This part clamps a contact stack to a circuit board and gives the probe head its seat. Datum: head axis, z = 0 on the board.

Below it:
- A square stack, 52 mm with 6 mm corners, 3.0 mm high. Springs push it up with 25 N; hold it down at its edges.
- On that, a 44 mm square circuit with 3.5 mm corners, up to z 4.2, which must stay untouched.
- Six M3 screws go down through the board on a 40 mm radius, from 0° in 60° steps.
- 3 mm pins at (6, ±39) stand 2.3 mm up. The part comes off for service.

Above it:
- The head, 68 mm across, seats at z 4.2 with four M1.6 screws on a 30 mm radius (0°, 90° and so on) and 2 mm pins at (±30.5, −6), which stay in this part.

The board is bare out to 91.5 mm across. Keep below z 6. The seat must be parallel to the board. 100 a year.

One ring does both jobs, so head seat and clamp share a single foot. I turn it from 303, mill the pocket and pin holes in one set-up, and grind foot and seat parallel.

- **Pocket:** 53 square and 3.0 deep, 0.5 clear of the stack all round.
- **Lip:** a 45 square window leaves a lip 1.2 thick over the stack's edges and clears the circuit by 0.5. A quarter of the 25 N on each side gives 6.3 × 4 / (45 × 1.2² / 6) = 2.3 MPa.
- **Seat:** at 4.2, in a recess 70 across and 1 deep. The ring is 5.2 high in all.
- **Diameter:** 90. It leaves 1.75 of wall outside the M3 counterbores, and 0.75 at the very top, where the edge has a 1 mm chamfer. The counterbores sink the heads fully.
- **Pins:** one 3 mm socket is round; the other is 0.2 longer, along the line between them, so the ring lifts off freely. The head's pins are pressed into 1.98 holes.

The part in CadQuery (millimetres):

```python
"""Mounting ring. It seats on the board, and the lip round its window holds the contact stack down on the board."""

from math import cos, radians, sin
import cadquery as cq


def ring_of(radius, count, start=0):
    angles = [radians(start + 360 * k / count) for k in range(count)]
    return [(radius * cos(a), radius * sin(a)) for a in angles]


CLEAR = {1.6: 1.8, 2: 2.2, 3: 3.4, 4: 4.5}
COUNTERBORE = {2: (4.3, 0.6), 3: (6.5, 3.2), 4: (8, 4.5)}
SLIP, TIGHT = 0.02, 0.02  # a dowel's hole is reamed over where the piece comes off, and under where the dowel stays
GROWTH = 0.2  # the second hole of a loose piece is so much longer than wide
RING_D, RING_CHAMFER, RECESS_D = 90, 1, 70
RECESS_DEPTH = 1
RING_SCREWS = ring_of(40, 6)
BOARD_DOWELS, BOARD_DOWEL, DOWEL_SOCKET = [(6, 39), (6, -39)], (3, 16), 3.3  # off centre, to key the ring
STACK, STACK_R, STACK_PLAY = 52, 6, 1
STOP_T, REINFORCER_T, TRANSFORMER_T = 1.5, 1.5, 1.2
TRANSFORMER_R = 3.5
RING_WINDOW = 45
LIP_Z = STOP_T + REINFORCER_T
SEAT_Z = LIP_Z + TRANSFORMER_T
RING_T = SEAT_Z + RECESS_DEPTH
HEAD_SCREWS = ring_of(30, 4)
HEAD_DOWELS = [(30.5, -6), (-30.5, -6)]
DOWEL_D = 2


def rounded_block(side, radius, height):
    return cq.Workplane("XY").rect(side, side).extrude(height).edges("|Z").fillet(radius)


def dowel_holes(places, size, depth, rotation=0):
    """A round hole, and a slot that points at it."""
    d = size + SLIP
    hole = cq.Workplane("XY").pushPoints(places[:1]).circle(d / 2).extrude(depth)
    slot = cq.Workplane("XY").pushPoints(places[1:]).slot2D(GROWTH + d, d, rotation).extrude(depth)
    return hole.union(slot)


ring = (
    cq.Workplane("XY")
    .circle(RING_D / 2)
    .extrude(RING_T)
    .faces(">Z")
    .edges()
    .chamfer(RING_CHAMFER)
    .cut(cq.Workplane("XY", origin=(0, 0, SEAT_Z)).circle(RECESS_D / 2).extrude(RECESS_DEPTH))
    .cut(rounded_block(STACK + STACK_PLAY, STACK_R - 1, LIP_Z))
    .cut(rounded_block(RING_WINDOW, TRANSFORMER_R, RING_T))
)
ring = (
    ring.faces(">Z")
    .workplane(origin=(0, 0, RING_T))
    .pushPoints(RING_SCREWS)
    .cboreHole(CLEAR[3], COUNTERBORE[3][0], COUNTERBORE[3][1])
)
for places, d in ((HEAD_SCREWS, 1.6), (HEAD_DOWELS, DOWEL_D - TIGHT)):
    ring = ring.faces(">Z").workplane(origin=(0, 0, RING_T)).pushPoints(places).hole(d)

result = ring.cut(dowel_holes(BOARD_DOWELS, BOARD_DOWEL[0], DOWEL_SOCKET, rotation=90))
```
